- Ties the moulded hood of a benchtop instrument to its chassis, along each side. The hood rests on its own seam, so the rail only holds it in place.
- Datum: the deck's top face and side edge, and the middle of the hood's screw pattern.
- Deck: M4 threads 6 mm in from the edge, at 0 and ±120 mm. Light sources leave 20 mm free inside the edge. On the right, the head of a deck screw comes to 12.5 mm from the edge, 26 mm forward of the middle.
- Hood: its inner face is 6.5 mm outside the deck's edge at deck level, and leans inward 1° going up. It has 6.5 mm holes 14 mm above the deck, at ±140 mm, for M4 screws put in from outside.
- Nobody can reach behind the rail once the hood is on.
- Worst load: the 23 kg instrument lifted by its hood, 226 N over four screws, or 57 N each.
- Two per instrument: 1,600 a year.

This is an angle between a flat deck and a leaning wall, so a strip of 2 mm sheet with one bend does it. At 1,600 a year, laser cutting and a press brake need no tool of their own.

The angle inside the bend is 89°, not 90°, so that the upright lies flat against the hood's 1° draft and the screws don't pull the plastic out of shape.

A spare nut couldn't be held behind the closed hood. The upright therefore has 5.4 mm holes for M4 clinch nuts, pressed in beforehand. They sit clear of the bend, which would otherwise distort them.

When the instrument is lifted by the hood, each screw pulls 57 N about 12 mm outside the line of the foot's screws. If only 40 mm of the foot's length resists, the stress is 57 × 12 / (40 × 2² / 6) = 26 MPa, low for 5052-H32.

All holes are symmetrical about the middle of its 310 mm, so the same piece fits left and right.

CAD program (FreeCAD, mm):

```python
"""Shell rail, where it stands in the instrument: x runs along it from the middle of the hood's screw pattern, y outward from the instrument's middle, z up from the bench.

The deck's top face is at z = 213, and its side edge at y = 185.
"""

import math
import FreeCAD as App
import Part
from FreeCAD import Vector

WIDTH = 390
SEAM = 212
UPPER_DRAFT = 1
WALL = 3.5
SHELL_SCREW_YS = (-130, 150)
SHELL_SCREW_Z = 227
PLATE_T = 6
BAR_H = 100
BASE = 107  # top of the chassis's lower plate, which carries the deck on walls BAR_H high
UNDER_DECK = BASE + BAR_H
DECK = UNDER_DECK + PLATE_T
CLEAR = {2.5: 2.9, 3: 3.4, 4: 4.5, 5: 5.5}


def tan(degrees):
    return math.tan(math.radians(degrees))


def holes(places, d, depth, down):
    return [Part.makeCylinder(d / 2, depth, p, down) for p in places]


def folded(points, t, width):
    """Bent sheet along x: points are (y, z) on the middle of the sheet, inside radius t."""
    start, corner, end = [Vector(-width / 2, y, z) for y, z in points]
    radius = 1.5 * t
    u = (start - corner).normalize()
    v = (end - corner).normalize()
    inward = (u + v).normalize()
    half = u.getAngle(v) / 2
    centre = corner + inward * (radius / math.sin(half))
    # directions from the bend's centre square to each leg
    to_u = (corner + u * (radius / math.tan(half)) - centre).normalize()
    to_v = (corner + v * (radius / math.tan(half)) - centre).normalize()

    def side(offset):
        r = radius + offset
        return [start + to_u * offset, centre + to_u * r, centre - inward * r, centre + to_v * r, end + to_v * offset]

    a = side(t / 2)
    b = side(-t / 2)
    edges = [
        Part.LineSegment(a[0], a[1]),
        Part.Arc(a[1], a[2], a[3]),
        Part.LineSegment(a[3], a[4]),
        Part.LineSegment(a[4], b[4]),
        Part.LineSegment(b[4], b[3]),
        Part.Arc(b[3], b[2], b[1]),
        Part.LineSegment(b[1], b[0]),
        Part.LineSegment(b[0], a[0]),
    ]
    profile = Part.Face(Part.Wire([e.toShape() for e in edges]))
    return profile.extrude(Vector(width, 0, 0))


BRACKET_T, LEAN = 2, tan(UPPER_DRAFT)
RAIL_Y = WIDTH / 2 - WALL - BRACKET_T / 2
RAIL_FOLD = [(RAIL_Y - 17, DECK + 1), (RAIL_Y - (DECK + 1 - SEAM) * LEAN, DECK + 1), (RAIL_Y - 24 * LEAN, SEAM + 24)]
SIDE_PITCH = SHELL_SCREW_YS[1] - SHELL_SCREW_YS[0]
SIDE_SCREWS = [
    Vector(x, WIDTH / 2 - (SHELL_SCREW_Z - SEAM) * LEAN, SHELL_SCREW_Z) for x in (-SIDE_PITCH / 2, SIDE_PITCH / 2)
]
RAIL_FOOT = [Vector(x, WIDTH / 2 - 16, DECK + BRACKET_T) for x in (-120, 0, 120)]

rail = folded(RAIL_FOLD, BRACKET_T, 310)
rail = rail.cut(holes(RAIL_FOOT, CLEAR[4], BRACKET_T, Vector(0, 0, -1)))
rail = rail.cut(holes(SIDE_SCREWS, 5.4, WALL + 3, Vector(0, -1, -LEAN)))

result = rail
Part.show(result)
```
